- A robot's elbow shaft is held by a flanged bush in each of two cast ears. This part fills the gap between an ear's milled face and the bush's flange, so that tightening doesn't bend the ears.
- The gap is 1 mm nominal and is measured at assembly.
- All diameters are centred on the shaft's axis. The ear is bored 105 mm, and the bush passes through with its 104.96 mm body. The flange is 165 mm across.
- Six M10 screws go through the flange into the ear on a 136 mm circle, evenly spaced.
- It is only squeezed, by those screws. It must not creep out as the joint works.
- Two in each robot, 600 a year.

The gap has to be filled wherever the screws press, or the flange will bend at the empty spots. So this is a full ring and not loose washers, and the screws run through it and keep it in place.

It is laser-cut from 1 mm S235 sheet. Squeezed flat between two machined faces, it needs no harder steel. If the measured gap differs, the same outline can be cut from another sheet.

The outside is 165 mm, like the flange, so all of the flange is backed and nothing sticks out. The bore is 106 mm, 1 mm over the ear's, so that its edge can't catch the bush as it goes in. Six 11 mm holes clear the M10 screws. About 9 mm of sheet is left on either side of each hole, enough to handle without bending.

The model, in OpenSCAD:

```openscad
// Trunnion shim.

$fn = 360;

CLEAR_M10 = 11;
SHIM_T = 1;
EAR_BORE = 105;
// Screws across the joint face. All are class 12.9, with medium thread lock.
TRUNNION_BOLTS = 6;
TRUNNION_BOLTS_R = 68;
TRUNNION_D = 165;

module ring(r, count, start = 0) {
    for (k = [0 : count - 1])
        rotate(start + 360 * k / count)
            translate([r, 0])
                children();
}

module trunnion_shim() {
    linear_extrude(SHIM_T)
        difference() {
            circle(d = TRUNNION_D);
            circle(d = EAR_BORE + 1);
            ring(TRUNNION_BOLTS_R, TRUNNION_BOLTS)
                circle(d = CLEAR_M10, $fn = 96);
        }
}

trunnion_shim();
```
